If a stocker's fork enters much too high, the tips of its two steel tines are the first to touch the plastic carrier above, and they must not scratch it. The part wanted covers the top of one tine at its end. The tine is 18 mm wide and flat on top; its end is the datum. A properly seated carrier stands 28 above this face and must stay clear. In the worst case one tip carries half of the carrier's 755 N. Alcohol is used for cleaning, and 48 pieces are needed a year.

Acetal is softer than the tine, slides well and sheds little, so the pad is a plain block of it, milled from bar. A mould would not pay at 48 a year.

It is as wide as the tine, 18, and 55 long. Half the carrier's load, 378 N, then presses with about 0.4 MPa.

The thickness of 11 comes from the screws. Two M4 cap screws sit in counterbores 5 deep, so their heads end 1 below the surface and cannot touch the carrier. Six of plastic stays under them, and M4×12 screws take hold in the steel over 6. The pad's top is still 17 below a seated carrier. The screws stand 9 and 46 from the tip, so both ends are held down.

The part in build123d (millimetres):

```python
"""Tip pad."""

import math
from collections import namedtuple
from functools import cache
from build123d import *

CUT = Mode.SUBTRACT
HERE = Location()
WAY = {"+x": Rot(0, 90, 0), "-x": Rot(0, -90, 0), "+y": Rot(-90, 0, 0), "-y": Rot(90, 0, 0), "+z": Rot(0, 0, 0), "-z": Rot(180, 0, 0)}
CAP = "ISO4762"
SUNK = "ISO10642"
CLEARANCE = {3: 3.4, 4: 4.5, 5: 5.5, 6: 6.6, 8: 9}
COUNTERBORE = {3: 6.5, 4: 8, 5: 9.5, 6: 11, 8: 14}
Row = namedtuple("Row", "head d length grip sink seats")


def screws(head, d, length, way, points, grip, sink=0, frames=(HERE,)):
    """Screws whose heads look along way and bear at the points, in each of the frames."""
    return Row(head, d, length, grip, sink, [frame * Pos(*p) * WAY[way] for frame in frames for p in points])


def grid(xs, ys, zs):
    return [(x, y, z) for x in xs for y in ys for z in zs]


def either(*sizes):
    return [side * size for size in sizes for side in (-1, 1)]


def oblong(width, height, radius, u=0, v=0):
    return [(u + a * width / 2, v + b * height / 2, radius) for a, b in ((-1, -1), (1, -1), (1, 1), (-1, 1))]


FORK_W = 296
TINE_W = 18
TINE_H = 31
FORK_TIP = -765
TINE_X = (FORK_W - TINE_W) / 2
PAD_L, PAD_T = 55, 11
PAD_AT = [Pos(x, FORK_TIP, TINE_H) for x in either(TINE_X)]
PAD_SCREWS = screws(CAP, 4, 12, "+z", grid([0], (9, 46), [6]), 6, 5, PAD_AT)
PLANES = {"x": (Plane.YZ, 1), "y": (Plane.XZ, -1), "z": (Plane.XY, 1)}
AXES = {"x": (1, 0, 0), "y": (0, 1, 0), "z": (0, 0, 1)}


def across(axis, level):
    """The sketch plane across an axis; its coordinates are (y, z), (x, z) or (x, y)."""
    plane, sign = PLANES[axis]
    return plane.offset(sign * level)


def outline(plane, corners):
    """A sketch through corners (u, v), (u, v, radius) or (u, v, chamfer)."""
    with BuildSketch(plane) as sketch:
        Polygon(*[corner[:2] for corner in corners], align=None)
        for u, v, edge in (corner for corner in corners if len(corner) == 3):
            (fillet if edge > 0 else chamfer)(min(sketch.vertices(), key=lambda p: math.hypot(p.X - u, p.Y - v)), abs(edge))
    return sketch.sketch


def slab(axis, start, end, corners, mode=Mode.ADD):
    extrude(outline(across(axis, start), corners), end - start, dir=AXES[axis], mode=mode)


def turned(profile, mode=Mode.ADD):
    """A body turned about z from corners (radius, z)."""
    revolve(outline(Plane.XZ, profile), Axis.Z, mode=mode)


def seats_in(row, place):
    """The row's seats in the coordinates of the piece that stands at place."""
    return [place.inverse() * seat for seat in row.seats]


def sink_holes(profile, seats):
    with BuildPart() as tool:
        turned(profile)
    with Locations(*seats):
        add(tool.part, mode=CUT)


def clear(row, place=HERE):
    """Clearance holes for a row of screws, with their counterbores or countersinks."""
    r = CLEARANCE[row.d] / 2
    if row.head == SUNK:
        mouth = [(r, r - 1.12 * row.d), (1.12 * row.d, 0), (0, 0)]
    elif row.sink:
        mouth = [(r, 0), (COUNTERBORE[row.d] / 2, 0), (COUNTERBORE[row.d] / 2, row.sink), (0, row.sink)]
    else:
        mouth = [(r, 0), (0, 0)]
    sink_holes([(0, -row.grip - 0.5), (r, -row.grip - 0.5), *mouth], seats_in(row, place))


@cache
def make_tip_pad():
    with BuildPart() as part:
        slab("z", 0, PAD_T, oblong(TINE_W, PAD_L, 1, 0, PAD_L / 2))
        clear(PAD_SCREWS, PAD_AT[0])
    return part.part


result = make_tip_pad()
```
